Datum: centre of a 200 mm caged ball drone, z up, nose +y; mm.

- Job: carry four motors and tie the body to the cage.
- Motors: axes (±41, ±41), seats at z −13.3. Bases 2 thick, with a 4.6 pilot 0.8 long underneath, four M2 on a 9 circle, M2 × 4 screws from below. Three 0.8 leads each, plugs already fitted, run to the body. Two motor hands, to be told apart.
- Cage: five pockets at −90° + 72°k, 7.7 wide, z −13.3 to −16.7, radius 89.5 to 96.2. A 3.8 screw boss crosses each at radius 92.6.
- Body: 42 square, clamped between a deck at z −13.3 and a tray at z −23.
- Nose: camera 8 × 9 × 8, centre z −18, lens 5; two lamps, waist 2.4, at x ±8, z −23. Tail: whip aerial 1.1 × 29; light and air through the wall at x ±10; a notch for the power leads in the tray's wall, 6.3 wide, to be closed from z −23 to −27.8.
- Below the camera: flight board, top at z −24, with the processor under the camera's back.
- Loads: 0.73 N and 8 mN·m per motor; 149 g dropped 1.5 m.
- Indoors; 30,000 a year.

One moulding in PA6 does the whole job: tough, and cheap at 30,000 a year. It parts 1.2 mm under the top face and is drafted both ways from there.

The arms are 7 mm channels, open below, with two pairs of ribs that pinch the leads. A slit in each pod lets the leads in sideways with their plugs on. The pod roof is 2.4 mm, so a 4 mm screw enters 1.6 mm of the 2 mm base. One or two dimples on the arm tell the motor's hand.

A drop brings 0.149 × 9.81 × 1.5 = 2.2 J, often at one spoke. A ring that joins the pods, 1.5 mm thick and 5.4 mm tall, spreads it. Three spokes run on to the body; the front two end at the ring, 9° from an arm. Each tongue is 3.4 mm thick, with a 4.3 mm hole for the boss, which leaves about 1.5 mm a side. The drop is still to be tested.

The camera stands on two ledges in a tray that is open above; the aerial lies in three ribs under the tail spoke.

The model, in build123d:

```python
"""Frame."""

import math
from build123d import *

SEAM_Z = 15  # the seam zigzags this far above and below the equator
LOW = -90
TAB_X = 89.5
POCKET_H = 1.7
POCKET_END = 96.2
CAGE_SCREW_X = 92.6
DRAFT = 1
SHUT_DRAFT = 3
WALL = 1.2
PLAY = 0.15
BOSS = 3.8
FRAME_TOP = -SEAM_Z + POCKET_H
FRAME_PARTING = FRAME_TOP - WALL
SPLIT_Z = -23  # where frame and lower body meet
BODY, BODY_R, BODY_WALL = 42, 2.5, 1.3
MOTOR_XY = 41
MOTOR_R = MOTOR_XY * math.sqrt(2)
ARM_W, POD_D = 7, 16
POD_ROOF = 2.4  # the motor's screws end 0.4 inside its base and 0.7 under its coils
MARK_D, MARK_DEPTH, MARK_PITCH, MARK_X = 1.2, 0.35, 2.4, 41  # dimples pair each propeller with its arm: one anticlockwise, two clockwise
ARM_RIBS = (35, 45)
LEAD_SLOT = 2.2
SLIT_W, SLIT_ROOT, SLIT_BEARING = 1.1, 4.1, 135  # the leads slip into the pod sideways, with their plug on, on the side away from the front spokes
RING_R, RING_T, RING_TOP, RING_BOTTOM = 57.5, 1.5, -13.9, -19.3
SPOKE_W, SPOKE_BOTTOM, INNER_SPOKE_BOTTOM = 7.4, -18.8, -17.8
RING_WINDOW, TIP_WINDOW, WINDOW_W = (52.5, 56.7), (81.5, 85.8), 4.6
GUSSET = 3.5
CROSS_WALL = 2.4  # carries a hit from the ring's window into the inner spoke
SPOKES = [LOW + 72 * k for k in range(5)]
INNER_SPOKES = {LOW: 6.2, LOW + 72: 4.6, LOW + 288: 4.6}  # widths of the three that run on to the body
LENS_Z, LENS_D = -18, 5
CAMERA_W, CAMERA_L, CAMERA_H = 8, 9, 8
CAMERA_LEDGE, CAMERA_SEAT_TOP = 0.9, -19
CAMERA_OVERHANG = 2.2  # the ledges end this far short of the tray's back, which stands clear over the processor and its crystal
LAMP_X = 8
LAMP_WAIST = 2.4
WHIP_D = 1.1
WHIP_Z = -16.1
WHIP_RIBS = (25, 36, 47)
VENT_X, VENT_W, VENT_TOP = 10, 6, -19.5
DUCT_W, DUCT_TOP = 6, -27.8
MOTOR_PCD = 9
MOTOR_PILOT = 4.6
ROTORS = {"front right": (1, 1, -1, 33), "rear right": (1, -1, 1, 53), "rear left": (-1, -1, -1, 88), "front left": (-1, 1, 1, 67)}
INSIDE = BODY / 2 - BODY_WALL
RIM = BODY / 2 - (FRAME_PARTING - SPLIT_Z) * math.tan(math.radians(DRAFT))
CAMERA_FRONT = INSIDE - 0.25


def polar(radius, bearing):
    return radius * math.cos(math.radians(bearing)), radius * math.sin(math.radians(bearing))


MOTOR_BOLTS = [polar(MOTOR_PCD / 2, 90 * k) for k in range(4)]


def lean(height, draft=DRAFT):
    return abs(height) * math.tan(math.radians(draft))


def oblong(x0, x1, y0, y1, radius=0):
    with BuildSketch() as plan:
        with Locations(((x0 + x1) / 2, (y0 + y1) / 2)):
            Rectangle(abs(x1 - x0), abs(y1 - y0))
        if radius:
            fillet(plan.vertices(), radius)
    return plan.sketch


def square(half, radius=0):
    return oblong(-half, half, -half, half, radius)


def disc(d, x=0, y=0):
    with BuildSketch() as plan:
        with Locations((x, y)):
            Circle(d / 2)
    return plan.sketch


def drafted(plan, wide, narrow, draft=DRAFT):
    """The plan, full size at height wide, drawn in by the draft toward height narrow."""
    with BuildPart() as prism:
        extrude(plan, abs(narrow - wide), taper=draft)
    return Pos(0, 0, wide) * (prism.part if narrow > wide else prism.part.mirror(Plane.XY))


def hand_marks(hand, x, top):
    """Dimples side by side in a face at height top."""
    return [drafted(disc(MARK_D, x, y), top, top - MARK_DEPTH, 20) for y in ((0,) if hand > 0 else (-MARK_PITCH / 2, MARK_PITCH / 2))]


def parted(plan, top, bottom):
    """Drafted both ways from the frame's parting line."""
    return [drafted(plan, FRAME_PARTING, top), drafted(plan, FRAME_PARTING, bottom)]


def channel(x0, x1, width, bottom, roof=FRAME_PARTING):
    """The room under an arm or spoke of that width."""
    half = width / 2 - WALL + lean(roof - bottom)
    return drafted(oblong(x0, x1, -half, half), bottom, roof)


def arch(x, z, d, y0, y1, mouth, draft=SHUT_DRAFT):
    """A round-ended notch through a wall that stands between y0 and y1, open toward the height mouth."""
    way = math.copysign(1, mouth - z)
    side, drop = d / 2 * math.cos(math.radians(draft)), -way * d / 2 * math.sin(math.radians(draft))
    foot = side + lean(mouth - z - drop, draft)
    with BuildPart() as notch:
        with BuildSketch(Plane.XZ.offset(-y1)):
            with BuildLine():
                ThreePointArc((x - side, z + drop), (x, z - way * d / 2), (x + side, z + drop))
                Polyline((x + side, z + drop), (x + foot, mouth), (x - foot, mouth), (x - side, z + drop))
            make_face()
        extrude(amount=y1 - y0, dir=(0, -1, 0))
    return notch.part


def frame_opening():
    """The room inside the body's four walls."""
    return drafted(square(INSIDE + lean(FRAME_PARTING - SPLIT_Z + 6), BODY_R - WALL + 0.2), SPLIT_Z - 6, FRAME_TOP)


def camera_seat_outline(bottom):
    return drafted(oblong(-CAMERA_W / 2 - 1.7, CAMERA_W / 2 + 1.7, CAMERA_FRONT - CAMERA_L - 1.55, INSIDE + 1, 0.8), FRAME_TOP, bottom, SHUT_DRAFT)


def camera_seat():
    """A tray behind the nose wall, open above and below: the camera stands on two ledges, and its upper half is in the air."""
    floor, half, back = LENS_Z - CAMERA_H / 2, CAMERA_W / 2 + 0.1, CAMERA_FRONT - CAMERA_L - 0.1
    with BuildPart() as tray:
        add(camera_seat_outline(SPLIT_Z))
        with BuildSketch(Plane.YZ):
            Polygon((0, FRAME_TOP), (0, CAMERA_SEAT_TOP), (INSIDE - 4.5, CAMERA_SEAT_TOP), (INSIDE - 1, FRAME_TOP), align=None)
        extrude(amount=CAMERA_W, both=True, mode=Mode.SUBTRACT)
    rooms = [drafted(oblong(-half, half, back, CAMERA_FRONT + 0.1), floor, FRAME_TOP, -DRAFT),
             drafted(oblong(CAMERA_LEDGE - half, half - CAMERA_LEDGE, back + 0.1, CAMERA_FRONT, 0.4), SPLIT_Z, floor, SHUT_DRAFT),
             drafted(oblong(-CAMERA_W, CAMERA_W, back - 2 * WALL, back + CAMERA_OVERHANG), SPLIT_Z, floor, SHUT_DRAFT)]
    return tray.part, rooms


def top_notches():
    """Open upward and closed by the deck: for the lens at the nose, and for the aerial at the tail."""
    lens = arch(0, LENS_Z, LENS_D + 0.8, INSIDE - 1, BODY / 2 + 1, FRAME_TOP) & drafted(oblong(-LENS_D, LENS_D, INSIDE - 2, BODY / 2 + 0.4), FRAME_TOP, SPLIT_Z, SHUT_DRAFT)
    return [lens, drafted(oblong(-WHIP_D / 2 - 0.35, WHIP_D / 2 + 0.35, -BODY / 2 - 0.7, -INSIDE + 1), FRAME_TOP, WHIP_Z - WHIP_D / 2 - 0.2, SHUT_DRAFT)]


def whip_ribs():
    """Across the tail spoke's channel, each with a seat for the aerial."""
    half, bottom = INNER_SPOKES[LOW] / 2 - 0.6, INNER_SPOKE_BOTTOM + 0.4
    return [drafted(oblong(-half, half, -y - 0.5, -y + 0.5), RING_TOP - WALL, bottom) - arch(0, WHIP_Z, WHIP_D + 0.06, -y - 1, -y + 1, bottom) for y in WHIP_RIBS]


def spoke(bearing):
    """The spoke for that bearing, along +x with its tongue for a tab, and its rooms. Three run on inside the ring."""
    inner_w, tip_window, skew = INNER_SPOKES.get(bearing), bearing == LOW, math.radians((bearing + 45) % 90 - 45)
    root, shoulder, tongue_bottom = RING_WINDOW[0] - CROSS_WALL if inner_w else RING_R - 0.7, TAB_X - 2 * PLAY, FRAME_TOP - 2 * POCKET_H
    with BuildPart() as solid:
        add(parted(oblong(root, shoulder, -SPOKE_W / 2, SPOKE_W / 2), FRAME_TOP, SPOKE_BOTTOM))
        add(parted(oblong(TAB_X - 2, POCKET_END - PLAY, -SPOKE_W / 2, SPOKE_W / 2, 1), FRAME_TOP, tongue_bottom))
        if inner_w:
            add(parted(oblong(BODY / 2 - 3, root + 1, -inner_w / 2, inner_w / 2), RING_TOP, INNER_SPOKE_BOTTOM))
            with BuildSketch(mode=Mode.PRIVATE) as gusset:
                reach = SPOKE_W / 2 + GUSSET
                Polygon((RING_R - 0.4, -reach), (RING_R + reach - 0.4, 0), (RING_R - 0.4, reach), align=None)
            add(parted(gusset.sketch, RING_TOP, FRAME_PARTING - 1))
    rooms = [channel(RING_R + RING_T / 2 + 0.1, shoulder - WALL, SPOKE_W, SPOKE_BOTTOM)]
    rooms += [drafted(disc(BOSS + 0.5 + 2 * lean(face - FRAME_PARTING), CAGE_SCREW_X), face, FRAME_PARTING) for face in (FRAME_TOP, tongue_bottom)]
    if inner_w:
        wall = (BODY + inner_w * abs(math.sin(skew))) / 2 / math.cos(skew)
        rooms += [channel(wall + 0.1, root, inner_w + 0.2, SPOKE_BOTTOM, RING_TOP - WALL), channel(RING_WINDOW[0] - 0.2, RING_WINDOW[1] + 0.1, SPOKE_W - 0.2, SPOKE_BOTTOM)]
    spans = [RING_WINDOW] * bool(inner_w) + [TIP_WINDOW] * tip_window
    return solid.part, rooms + [drafted(oblong(*span, -WINDOW_W / 2, WINDOW_W / 2), FRAME_TOP, FRAME_PARTING) for span in spans]


def arm(side, hand):
    """One arm of the right (1) or left side along +x with its motor pod, and its rooms."""
    with BuildPart() as solid:
        add(parted(oblong(BODY / 2, MOTOR_R, -ARM_W / 2, ARM_W / 2), FRAME_TOP, SPLIT_Z))
        add(parted(disc(POD_D, MOTOR_R), FRAME_TOP, SPLIT_Z))
    with BuildPart() as rooms:
        add(channel(BODY / 2, MOTOR_R, ARM_W, SPLIT_Z))
        add(drafted(disc(POD_D - 2 * WALL + 2 * lean(FRAME_PARTING - SPLIT_Z), MOTOR_R), SPLIT_Z, FRAME_PARTING))
        add([drafted(oblong(x - 0.5, x + 0.5, way * LEAD_SLOT / 2, way * ARM_W / 2), FRAME_PARTING, SPLIT_Z + 1) for x in ARM_RIBS for way in (-1, 1)], mode=Mode.SUBTRACT)
        # Motor seat: a thicker roof with four M2 on a 9 mm circle, the pilot, and the leads' slit
        add(drafted(disc(POD_D - WALL, MOTOR_R), FRAME_PARTING, FRAME_TOP - POD_ROOF), mode=Mode.SUBTRACT)
        slit = Rot(0, 0, -side * SLIT_BEARING) * oblong(SLIT_ROOT, POD_D / 2 + 1, -SLIT_W / 2, SLIT_W / 2, 0.4)
        for hole in [disc(2.3, x, y) for x, y in MOTOR_BOLTS] + [disc(MOTOR_PILOT + 0.2), slit]:
            with Locations((MOTOR_R, 0)):
                add([drafted(hole, FRAME_PARTING, end, -DRAFT) for end in (FRAME_TOP, SPLIT_Z if hole is slit else FRAME_TOP - POD_ROOF)])
    return solid.part, [rooms.part, *hand_marks(hand, MARK_X, FRAME_TOP)]


spokes = [(bearing, spoke(bearing)) for bearing in SPOKES]
arms = [(math.degrees(math.atan2(y, x)), arm(x, hand)) for x, y, hand, _ in ROTORS.values()]
tray, tray_rooms = camera_seat()
with BuildPart() as frame:
    with BuildSketch(Plane.XZ):
        Polygon(*[(RING_R + side * (RING_T / 2 - lean(z - FRAME_PARTING)), z)
                  for side, heights in ((1, (RING_BOTTOM, FRAME_PARTING, RING_TOP)), (-1, (RING_TOP, FRAME_PARTING, RING_BOTTOM))) for z in heights], align=None)
    revolve(axis=Axis.Z)
    add(parted(square(BODY / 2, BODY_R), FRAME_TOP, SPLIT_Z))
    for limbs in (spokes, arms):
        add([Rot(0, 0, bearing) * solid for bearing, (solid, _) in limbs])
        add([Rot(0, 0, bearing) * room for bearing, (_, rooms) in limbs for room in rooms], mode=Mode.SUBTRACT)
    # Tongue that closes the power leads' notch in the lower body
    add(drafted(oblong(-DUCT_W / 2 + PLAY, DUCT_W / 2 - PLAY, -RIM, -INSIDE + 0.5), SPLIT_Z, DUCT_TOP))
    add(frame_opening(), mode=Mode.SUBTRACT)
    add([tray, *whip_ribs()])
    add(tray_rooms, mode=Mode.SUBTRACT)
    # Nose: lens and two lamps. Tail: two vents that the tail lights shine through
    notches = top_notches()
    for side in (-1, 1):
        notches.append(arch(side * LAMP_X, SPLIT_Z, LAMP_WAIST + PLAY, INSIDE - 1, BODY / 2 + 1, SPLIT_Z - 1))
        notches.append(drafted(oblong(side * VENT_X - VENT_W / 2, side * VENT_X + VENT_W / 2, -BODY / 2 - 1, -INSIDE + 1), SPLIT_Z, VENT_TOP, SHUT_DRAFT))
    add(notches, mode=Mode.SUBTRACT)

result = frame.part
```
